- Backs three upright UV-C lamps in a tower window, and carries the window's frame and a hand guard. Make 300 a year.
- Datum: the tower's axis, y toward the window; heights from the floor.
- Lamps: 30 mm in diameter, at x = 0 and ±40, y = 55. Their sockets end at 442 mm.
- A 64 mm wide spine has its face at y = 32, with M3 threads on the centre line at 470, 740, 1,010 and 1,400 mm.
- Lamp clips at 1,274 mm stand 22 mm behind the lamps' axes. The middle one is screwed into the spine; the other two need M3 threads.
- The frame's back lies at y = 80. Its opening is 136 mm wide, from 463 to 1,423 mm high. It needs M3 threads at x = ±75.5, at 530, 900 and 1,355 mm.
- The guard needs two more, at the same x and 1,274 mm. A hand may push it inward with 150 N.

The sheet has to be mirror and bracket at once: flat behind the lamps, then forward to the frame. I fold a trough from 1 mm bright 1050-H14, cut by laser with its film on and bent four times.

- Back: 108 mm wide with its front at y = 33, so the clips set the lamps at y = 55.
- Legs: they flare to 134 mm at the mouth, just inside the 136 mm opening. The outer lamps keep about 4 mm.
- Flanges: out to 172 mm overall, flat against the frame at y = 80.
- Length: 982 mm, from 446 to 1,428 mm, past both ends of the opening.
- Ten 4.2 mm holes take pressed M3 nuts, since 1 mm of sheet holds no thread. Five 3.4 mm holes lie over the spine.
- The push is the weak point. Each flange takes 75 N at its screws, 43.5 mm outside the spine's edge: 3,260 N mm. To stay near 105 MPa, about 190 mm of the sheet's height must share it. The 47 mm deep legs spread the load as edge beams, but this is to be tested.

CAD program (CadQuery, mm):

```python
"""Window reflector. Here the window lies toward -y, so the brief's y values are negative; x = y = 0 is the tower's axis, z = 0 the floor."""

import cadquery as cq

FRAME_T = 2
FRAME_Y = 82
FRAME_SCREW_X = 75.5
FRAME_SCREW_Z = (530, 900, 1355)
BAND_Z = 1274
LAMP_PITCH = 40
CLIP_H = 22
SPINE_W = 64
LAMP_Y = SPINE_W / 2 + 1 + CLIP_H
REFLECTOR_T, REFLECTOR_BACK, REFLECTOR_MOUTH, REFLECTOR_W = 1, 108, 134, 172
REFLECTOR_LOW, REFLECTOR_HIGH, REFLECTOR_SCREW_Z = 446, 1428, (470, 740, 1010, 1400)
CLEARANCE = {3: 3.4, 4: 4.5, 5: 5.5, 6: 6.6, 8: 9}
CLINCH = {3: (4.2, 6.3, 1.5), 4: (5.4, 7.9, 2)}  # shank, body, height
UP = cq.Vector(0, 0, 1)
SIDES = (1, -1)  # left, right

# Hole places as (x, z)
WINDOW_CLIPS = [(k * LAMP_PITCH, BAND_Z) for k in (1, -1, 0)]
REFLECTOR_HOLES = [(0, z) for z in REFLECTOR_SCREW_Z]
FRAME_HOLES = [(s * FRAME_SCREW_X, z) for z in FRAME_SCREW_Z for s in SIDES]
BAND_HOLES = [(s * FRAME_SCREW_X, BAND_Z) for s in SIDES]


def strip(corners, thickness, radius, low, high):
    """A bent sheet from low to high: one face runs through the corners, the stock lies to its left, each bend has that inside radius."""
    face = [cq.Vector(*corner) for corner in corners]
    lefts = [UP.cross(b - a).normalized() for a, b in zip(face, face[1:])]
    back = [
        p + (a + b) * (thickness / (1 + a.dot(b)))
        for p, a, b in zip(face, lefts[:1] + lefts, lefts + lefts[-1:])
    ]
    outline = [(p.x, p.y) for p in face + back[::-1]]
    sheet = cq.Workplane("XY", origin=(0, 0, low)).polyline(outline).close().extrude(high - low)
    middle = (low + high) / 2
    for k in range(1, len(face) - 1):
        inside, outside = (back[k], face[k]) if lefts[k - 1].cross(lefts[k]).z > 0 else (face[k], back[k])
        for p, r in ((inside, radius), (outside, radius + thickness)):
            sheet = sheet.edges(cq.selectors.NearestToPointSelector((p.x, p.y, middle))).fillet(r)
    return sheet


def mirrored(corners):
    """The corners of a section's right half, with those of its left half before them."""
    return [(-x, y) for x, y in corners[::-1]] + list(corners)


def drill(places, y, diameter, depth):
    """Drills that enter at y and run toward +y."""
    return cq.Workplane("XZ", origin=(0, y, 0)).pushPoints(places).circle(diameter / 2).extrude(-depth)


mouth = FRAME_T - FRAME_Y
back_y = CLIP_H - LAMP_Y
corners = mirrored([(REFLECTOR_BACK / 2, back_y), (REFLECTOR_MOUTH / 2, mouth), (REFLECTOR_W / 2, mouth)])

result = (
    strip(corners, REFLECTOR_T, REFLECTOR_T, REFLECTOR_LOW, REFLECTOR_HIGH)
    .cut(drill(REFLECTOR_HOLES + WINDOW_CLIPS[-1:], back_y, CLEARANCE[3], 2 * REFLECTOR_T))
    .cut(drill(FRAME_HOLES + BAND_HOLES, -FRAME_Y, CLINCH[3][0], 2 * FRAME_T))
    .cut(drill(WINDOW_CLIPS[:-1], back_y, CLINCH[3][0], 2 * FRAME_T))
)
```
